Between the low-voltage and high-voltage windings of a 15 kV oil-filled transformer lies a gap of 13.2 mm, which this part must divide with solid insulation so that the gap withstands 38 kV AC and a 95 kV impulse. Both windings are ovals about the same two centres, 40 mm in front of and 60 mm behind the limb's axis; the inner one ends at radius 137 mm, the outer one starts at 150.2 mm, and an oil duct at least 5 mm wide, held by upright sticks, must remain on each side of the part. The windings are 520 mm high and centred between two pressing rings 540 mm apart, whose force must go into the windings alone; the oil reaches 100 °C, and 600 are needed a year.

On average the gap sees 38 / 13.2 = 2.9 kV/mm in the AC test and 95 / 13.2 = 7.2 in the impulse. In one wide oil gap, a string of fibres or bubbles could reach from winding to winding. A closed wall in the middle stops that, and leaves two narrow ducts, which withstand more for each millimetre than a wide one.

I wind the wall from paper over the sticks of the inner duct, so it has no open seam. It runs from radius 142.1 to 145.1: 3 thick, with 5.1 of oil on each side.

The height is 536. That carries it 8 past each end of the windings, so a discharge has to go round its edge. It also stays 2 short of each pressing ring, so the barrier never props the rings apart and takes force from the coils.

The model, in CadQuery:

```python
"""Barrier."""

import cadquery as cq

COIL_STRAIGHT, LEAD_BULGE = 40, 20  # oval coils, longer at the rear where the lead bars lie
LV_R = (106, 137)
HV_R = (150.2, 188)
DUCT = 5.1
BARRIER_R = (LV_R[1] + DUCT, HV_R[0] - DUCT)
COIL_H = 540
BARRIER_H = COIL_H - 4  # short of the pressure rings, so that the windings take all their force


def oval(radius, bulge):
    return (
        cq.Workplane("XY", origin=(0, bulge / 2, 0))
        .slot2D(2 * COIL_STRAIGHT + bulge + 2 * radius, 2 * radius, 90)
    )


inside, outside = BARRIER_R

result = (
    oval(outside, LEAD_BULGE)
    .extrude(BARRIER_H)
    .cut(oval(inside, LEAD_BULGE).extrude(BARRIER_H))
)
```
